- Needed: 2,000 a year, for the wrist of a heavy robot.
- Job: carry a mitre gear at one end and a spur gear at the other, and pass the tool drive's torque between them.
- Datum: the apex of the mitre gear's cone, distances along the axis in mm.
- Two ball bearings 15 × 32 × 9, from 40 to 49 and from 71 to 80.
- Mitre gear: from 20 to 39.5, with a shim up to the bearing. Spur gear: from 80 to 104.
- Both gears have bores for a spline of 27 teeth, module 0.5, without play.
- Each gear must be clamped against its bearing's inner ring and come off again for shimming; no more than 7 mm may stand beyond its outer face.
- Torque 17 N m continuous, 42 N m peak; 2.0 kN on the mitre teeth at 21 mm radius; 2,750 rpm, in grease.

Bearings and gears fix the order of diameters: 20 mm in the middle as a shoulder for both bearings, 15 mm journals ground to fit them, and 14.5 mm splines outside, over which the bearings pass.

Each end has an M5 thread. A screw and a 2 mm washer, 7 mm high together, pull the gear against the bearing. The shaft stops half a millimetre inside the gear's face, so the washer presses on the gear and not on the shaft.

A hob needs room to run out, so a neck 12 mm across and about 8 long follows each spline. With the thread's core hole in it, the neck sees 126 MPa in torsion at 42 N m. The bending from the mitre teeth doesn't rest on the neck alone, because the clamped hub bears on the bearing ring round it. Tempered 42CrMo4 suits both loads and needs no case.

The piece is turned from 20 mm bar, hobbed at both ends and ground on the journals.

The part in CadQuery (millimetres):

```python
"""Cross shaft."""

import math
import cadquery as cq

EDGE_BREAK = 0.5
PITCH = {5: 0.8}


def polar(r, angle):
    return r * math.cos(angle), r * math.sin(angle)


def half_gap(module, count, r):
    """Half the angle of a tooth gap at radius r, in radians."""
    pressure = math.radians(20)
    slope = math.acos(min(module * count / 2 * math.cos(pressure) / r, 1))
    return math.pi / 2 / count + math.tan(slope) - slope - math.tan(pressure) + pressure


def flank(module, count):
    """One flank as (radius, angle): the root fillet that the hob's rounded corner leaves, and the involute."""
    pitch_r, corner, pressure = module * count / 2, 0.38 * module, math.radians(20)
    deep = 1.25 * module - corner
    aside = math.pi * module / 4 - deep * math.tan(pressure) - corner / math.cos(pressure)
    root = []
    for lean in map(math.radians, (0, 25, 45, 62)):
        roll = deep * math.tan(lean)
        u, v = pitch_r - deep - corner * math.cos(lean), roll + corner * math.sin(lean)
        root.append((math.hypot(u, v), math.atan2(v, u) + (aside - roll) / pitch_r))
    low, high = root[-1][0], pitch_r + 1.1 * module
    return root + [(r, half_gap(module, count, r)) for r in (low + (high - low) * k / 4 for k in (1, 2, 3, 4))]


def cut_teeth(body, module, count, start, end):
    """Involute teeth of 20 degrees about z, with a gap on +x."""
    points = [polar(r, a) for r, a in flank(module, count)]
    mirrored = [(u, -v) for u, v in reversed(points)]
    u, v = points[-1]
    cutter = (
        cq.Workplane("XY", origin=(0, 0, start))
        .moveTo(*points[0])
        .spline(points[1:], includeCurrent=True)
        .lineTo(u + module, 0)
        .lineTo(u, -v)
        .spline(mirrored[1:], includeCurrent=True)
        .close()
        .extrude(end - start)
        .val()
    )
    gaps = [cutter.rotate(cq.Vector(0, 0, 0), cq.Vector(0, 0, 1), 360 * k / count) for k in range(count)]
    return body.cut(cq.Workplane(obj=cq.Compound.makeCompound(gaps)), clean=False)


GEAR_SPLINE = (0.5, 27)
SPLINE_TIP = 14.5
SPLINE_NECK = 12
RUN_OUT = 8

MITRE_FACE = 20
MITRE_BACK = 40
SPUR_BACK = 80
SPUR_END = 104
MITRE_SEAT = MITRE_BACK - 0.2  # the bearing's seat stands out, to centre the shim

bottom, top = MITRE_FACE + 0.5, SPUR_END - 0.5
splines = (bottom, MITRE_BACK - RUN_OUT), (SPUR_BACK + RUN_OUT, top)
tip, neck, seat, collar = SPLINE_TIP / 2, SPLINE_NECK / 2, 15 / 2, 20 / 2

# The turned blank, with its sharp edges broken
piece = (
    cq.Workplane("XZ")
    .polyline([
        (0, bottom),
        (tip - EDGE_BREAK, bottom),
        (tip, bottom + EDGE_BREAK),
        (tip, splines[0][1]),
        (neck, splines[0][1]),
        (neck, MITRE_SEAT),
        (seat, MITRE_SEAT),
        (seat, 49),
        (collar - EDGE_BREAK, 49),
        (collar, 49 + EDGE_BREAK),
        (collar, 71 - EDGE_BREAK),
        (collar - EDGE_BREAK, 71),
        (seat, 71),
        (seat, SPUR_BACK - 0.2),
        (neck, SPUR_BACK - 0.2),
        (neck, splines[1][0]),
        (tip, splines[1][0]),
        (tip, top - EDGE_BREAK),
        (tip - EDGE_BREAK, top),
        (0, top),
    ])
    .close()
    .revolve(360, (0, 0), (0, 1))
)

# End threads, drawn at the major diameter
size = 5
r, core = size / 2, (size - PITCH[size]) / 2
depth, thread = 3 * size + 1, 2.6 * size
point = core / math.tan(math.radians(140 / 2))
hole = (
    cq.Workplane("XZ")
    .polyline([(0, 0.2), (r, 0.2), (r, -thread), (core, -thread), (core, -depth), (0, -depth - point)])
    .close()
    .revolve(360, (0, 0), (0, 1))
)
piece = piece.cut(hole.rotate((0, 0, 0), (1, 0, 0), 180).translate((0, 0, bottom)))
piece = piece.cut(hole.translate((0, 0, top)))

for start, end in splines:
    piece = cut_teeth(piece, *GEAR_SPLINE, start, end)

result = piece
```
